This piece roofs a toy racing car and becomes the dinosaur's face when the child raises the neck. Datum in mm: x rearward along the deck, z up from it, y from the middle.

- Skull below, seated at z 0. Its 2.3 × 8 tapping screws point up from z −1.5 at x 13, 25 and 42.3; a 1.6 spring plate is clamped at the rear two.
- Hinge axis at x 57.1, z 8.6. The skull's two eyes, radius 3.3, lie at y 4.9 to 7.2. The pin's 4.0 head enters from the side; 7.2 caps with 4.45 stems then seat at y ±10.9.
- Cover the cockpit: x −4 to 62, 21.2 wide. Rails stand at y ±13.2. The engine cover starts at x 62.2 and leans back 8.5°.
- At 120° of swing, the roof's rear edge hits a stop 6 wide.
- 133 N on the roof; 70 N pull.
- Windscreen, and side windows that read as eyes.
- 100,000 a year.

A thin, coloured shell that must survive being pressed suits injection-moulded ABS. It is open below, with a 1.7 mm wall. The sides lean 15°, and two slides form the windows, gills and cap seats.

A skirt 26 mm wide covers the cockpit's edge and stays 0.2 mm inside the rails. The rear edge leans back 7.5° and leaves about 0.4 mm to the engine cover.

Three bosses take the screws. The rear two start 1.6 mm higher, so they clamp the spring plate. Their pilots are cored deep to avoid thick plastic. The 4.6 mm side holes let the pin's head through.

The stop pushes on the roof's edge, behind the last screw, and would pry the canopy off the skull. Saddles in both rear corners therefore wrap the skull's eyes at 0.15 mm and pass the push straight to the pin. They make those corners thick, so slight sink marks are possible.

CAD program (CadQuery, mm):

```python
"""Canopy."""

import math
import cadquery as cq

DRAFT = 1
RIB_DRAFT = 0.6
SEAM = 0.15  # between shells that are fixed to each other
FAR = 200  # reach of a cut that runs right through
HANDS = (-1, 1)
HEAD = (91.5, 60)
PILOT_D = 1.95
BOSS_D = 4.4
DEEP_PILOT_L = 13  # cores out a tall boss
HEAD_SPRING_T = 1.6
DECK_AT, DECK_SLOPE = (36, 44), 7.5
SIDE_LEAN = 15  # of the canopy's sides, from upright
CANOPY_WALL, CANOPY_REAR_X = 1.7, 97.3
SKIRT, SKIRT_T = [(-6.3, 9.6, 8.5), (24, 13, 60), (66, 13)], 1.2
BONNET = [(-1.4, 6.2, 0.9, 0.3), (1.5, 6.3, 3.8, 0.4), (5, 6.5, 6, 0.5), (10, 6.9, 8, 0.5), (17.5, 7.5, 9.8, 0.5), (25, 8, 10.6, 0.5), (32, 8.2, 10.7, 0.5)]
CABIN = [(12, 8.5, 13.2, 0.9), (42, 8.3, 14.3, 0.9), (68, 8.4, 13.5, 0.9)]
SCOOP = [(49.8, 7.4, 15.6, 0.7), (58, 7.6, 14.9, 0.7), (68, 7.8, 13.7, 0.8)]
SCREEN_FOOT, SCREEN_SLOPE = 16, 40
SCREEN, SCREEN_DEPTH = (17.8, 21.9, 7.2), 0.35  # from and to along the slope, half width
STRIPE_HALF, STRIPE_H, STRIPE_FROM, STRIPE_TO = 4.3, 0.4, 0, 25.5
WINDOW = [(22.5, 4.2), (49.6, 4, 3.5), (51, 12, 1), (33.4, 12.4, 1)]
EYE, EYE_DEPTH = [(26.2, 6.2), (36.2, 6), (40.6, 11.2), (33.3, 11.4)], 0.7
FRAME_W, FRAME_H = 0.9, 0.4
GILL, GILL_DEPTH = [(7.2, 2.4), (8.4, 2.4), (11, 6), (9.8, 6)], 0.25
HATCH, HATCH_FLOOR = (51.3, 60.8, 3), 14.7  # from, to, half width
LATCH, LATCH_TOP, LATCH_RECESS, LATCH_FLOOR = (45, 48.4, 4.2), 15.6, (43.9, 49.5, 5.3), 14.4
CAP_D = 7.2
CAP_SEAT = 10.9
CAP_HOLE_D = 4.6
HEAD_SCREWS = [13, 25, 42.3]
SADDLE_IN, SADDLE_DROP, SADDLE_WRAP = 5.2, 5.5, 55  # behind each eye of the skull: distance out, reach below the pin, angle round the eye
EYE_R = 3.3


def tan(degrees):
    return math.tan(math.radians(degrees))


def polar(centre, radius, degrees):
    return centre[0] + radius * math.cos(math.radians(degrees)), centre[1] + radius * math.sin(math.radians(degrees))


def swung(point, pivot, degrees):
    """The point turned about the pivot; positive lifts what lies behind the pivot."""
    dx, dz = point[0] - pivot[0], point[1] - pivot[1]
    return polar(pivot, math.hypot(dx, dz), math.degrees(math.atan2(dz, dx)) + degrees)


def deck_z(x):
    return DECK_AT[1] + (x - DECK_AT[0]) * tan(DECK_SLOPE)


def to_deck(point):
    """(x, z) of the car as distances along and above the deck."""
    return swung((point[0] - DECK_AT[0], point[1] - DECK_AT[1]), (0, 0), -DECK_SLOPE)


def side(out):
    """Sketch plane (x, z) at this distance to the left of the middle."""
    return cq.Workplane("XZ", origin=(0, -out, 0))


def both_sides(half):
    """A symmetric plan from the corners of one side."""
    return [*half, *[(c[0], -c[1], *c[2:]) for c in reversed(half)]]


def box_corners(a0, a1, b0, b1):
    return [(a0, b0), (a1, b0), (a1, b1), (a0, b1)]


def across(corners, start, end, spread=0):
    """A side outline, or one spread outward from it, extruded between two distances out."""
    prism = side(start).polyline([c[:2] for c in corners]).close()
    if spread:
        prism = prism.offset2D(spread, "intersection")
    prism = prism.extrude(end - start)
    for x, z, radius in (c for c in corners if len(c) > 2):
        corner = cq.selectors.NearestToPointSelector((x, -(start + end) / 2, z))
        prism = prism.edges("|Y").edges(corner).fillet(radius + spread)
    return prism


def pillar(x, foot, d, length, taper=RIB_DRAFT):
    """A round boss or core pin that is d across at its foot and narrows along its length."""
    return cq.Workplane(obj=cq.Solid.makeCone(d / 2, d / 2 - length * tan(taper), length, cq.Vector(x, 0, foot)))


def bore(at, d, reach):
    """A plain cylinder along y, reaching this far to both sides."""
    return side(0).moveTo(*at).circle(d / 2).extrude(reach, both=True)


def beyond(plane):
    """All that lies on the side the plane faces."""
    return cq.Workplane(plane).rect(2 * FAR, 2 * FAR).extrude(FAR)


def hump(rows, foot, inset=0, edge=0.7):
    """A crowned body with leaning sides, lofted along x through (x, half width, shoulder height, crown)."""
    sections = []
    for x, half, high, crown in rows:
        half, high = half - inset * (1 - tan(SIDE_LEAN) + 0.04), high - inset
        base = half + (high - foot) * tan(SIDE_LEAN)
        wire = (
            cq.Workplane("YZ", origin=(x, 0, 0))
            .moveTo(-half, high)
            .lineTo(-base, foot)
            .lineTo(base, foot)
            .lineTo(half, high)
            .threePointArc((0, high + crown), (-half, high))
            .wire()
            .val()
        )
        section = cq.Face.makeFromWires(wire)
        shoulders = [v for v in section.Vertices() if v.Z > (foot + high) / 2]
        sections.append(section.fillet2D(max(edge - inset, 0.4), shoulders).outerWire())
    return cq.Workplane(obj=cq.Solid.makeLoft(sections))


def screen_plane(inset=0):
    """The windscreen's plane; x runs up its slope."""
    x, z = polar((SCREEN_FOOT, 0), inset, SCREEN_SLOPE - 90)
    return cq.Plane((x, 0, z), (1, 0, tan(SCREEN_SLOPE)), (-tan(SCREEN_SLOPE), 0, 1))


def canopy_end():
    """The canopy's rear edge stands upright on the car."""
    return cq.Plane((to_deck((CANOPY_REAR_X, deck_z(CANOPY_REAR_X)))[0], 0, 0), (0, 1, 0), (1, 0, -tan(DECK_SLOPE)))


def canopy_body(inset=0):
    """Bonnet and cabin, or the hollow behind a wall of this thickness."""
    solid = hump(CABIN, -2 - inset, inset, edge=1.4).cut(beyond(screen_plane(inset)))
    solid = solid.union(hump(BONNET[1:] if inset else BONNET, -2.5 - inset, inset))
    if inset:
        solid = solid.cut(beyond(cq.Plane((BONNET[1][0] + inset / 3, 0, 0), (0, 1, 0), (-1, 0, tan(3)))))
    return solid


def eye_saddle():
    """In the canopy's left rear corner, it backs the skull's eye and takes the push of the head's stop straight to the pin."""
    pivot, radius = to_deck(HEAD), EYE_R + SEAM
    front, low, mouth = polar(pivot, radius, SADDLE_WRAP)[0], pivot[1] - SADDLE_DROP, polar(pivot, radius, 2 * DRAFT)
    height = CABIN[-1][2] - low
    spread = height * tan(DRAFT)
    way_in = (
        side(0)
        .moveTo(pivot[0], 0)
        .lineTo(mouth[0] + mouth[1] * tan(2 * DRAFT), 0)
        .lineTo(*mouth)
        .threePointArc(polar(pivot, radius, 45), polar(pivot, radius, 90))
        .close()
        .extrude(FAR)
    )
    return (
        cq.Workplane("XY", origin=(0, 0, low))
        .polyline(box_corners(front, SKIRT[-1][0], -SKIRT[-1][1], -SADDLE_IN))
        .close()
        .workplane(offset=height)
        .polyline(box_corners(front - spread, SKIRT[-1][0] + spread, -SKIRT[-1][1] - spread, -SADDLE_IN + spread))
        .close()
        .loft()
        .cut(way_in)
        .intersect(canopy_body(CANOPY_WALL / 2))
    )


pivot = to_deck(HEAD)
canopy = (
    cq.Workplane("XY")
    .polyline([c[:2] for c in both_sides(SKIRT)])
    .close()
    .extrude(SKIRT_T)
    .edges("|Z")
    .edges(">>X[1]")
    .fillet(SKIRT[1][2])
    .edges("|Z")
    .edges("<X")
    .fillet(SKIRT[0][2])
    .faces(">Z")
    .edges()
    .fillet(SKIRT_T / 2)
)
canopy = canopy.union(canopy_body()).union(hump(SCOOP, 10))

# raised stripe on the bonnet
stripe = hump([(x, half, high + STRIPE_H, crown) for x, half, high, crown in BONNET], -1)
canopy = canopy.union(stripe.intersect(across(box_corners(STRIPE_FROM, STRIPE_TO, 0, FAR), -STRIPE_HALF, STRIPE_HALF)))
low, high = [polar(polar((SCREEN_FOOT, 0), along, SCREEN_SLOPE), SCREEN_DEPTH, SCREEN_SLOPE - 90) for along in SCREEN[:2]]
canopy = canopy.cut(across([low, high, (high[0], high[1] + 1), (low[0], low[1] + 1)], -SCREEN[2], SCREEN[2]))

# roof hatch and its latch
canopy = canopy.cut(across(box_corners(HATCH[0], HATCH[1], HATCH_FLOOR, HATCH_FLOOR + 3), -HATCH[2], HATCH[2]))
canopy = canopy.cut(across(box_corners(LATCH_RECESS[0], LATCH_RECESS[1], LATCH_FLOOR, LATCH_FLOOR + 3), -LATCH_RECESS[2], LATCH_RECESS[2]))
canopy = canopy.union(across([(LATCH[0], 14), (LATCH[1], 14), (LATCH[1], LATCH_TOP, 1.2), (LATCH[0], LATCH_TOP, 1.2)], -LATCH[2], LATCH[2]))

# window frames, the eyes in them, gills, and the seats of the fuel caps
proud = hump(CABIN, -1, -FRAME_H, edge=1.4)
for hand in HANDS:
    frame = across(WINDOW, hand * 5, hand * 15, spread=FRAME_W).cut(across(WINDOW, hand * 5, hand * 15))
    canopy = canopy.union(frame.intersect(proud))
    canopy = canopy.cut(across(EYE, hand * 5, hand * 15).cut(hump(CABIN, -1, EYE_DEPTH, edge=1.4)))
    canopy = canopy.cut(across(GILL, hand * 5, hand * 15).cut(hump(BONNET, -1, GILL_DEPTH)))
canopy = canopy.union(bore(pivot, CAP_D, CAP_SEAT))
canopy = canopy.cut(canopy_body(CANOPY_WALL))
saddle = eye_saddle()
canopy = canopy.union(saddle).union(saddle.mirror("XZ"))
canopy = canopy.cut(bore(pivot, CAP_HOLE_D, FAR))
for x, foot in zip(HEAD_SCREWS, (0, HEAD_SPRING_T, HEAD_SPRING_T)):
    canopy = canopy.union(pillar(x, foot, BOSS_D, 15, taper=-RIB_DRAFT).intersect(canopy_body(CANOPY_WALL / 2)))
    canopy = canopy.cut(pillar(x, foot, PILOT_D, DEEP_PILOT_L).intersect(canopy_body(CANOPY_WALL - 0.1)))
canopy = canopy.cut(beyond(cq.Plane((0, 0, 0), (1, 0, 0), (0, 0, -1))))
canopy = canopy.cut(beyond(canopy_end()))

result = canopy
```
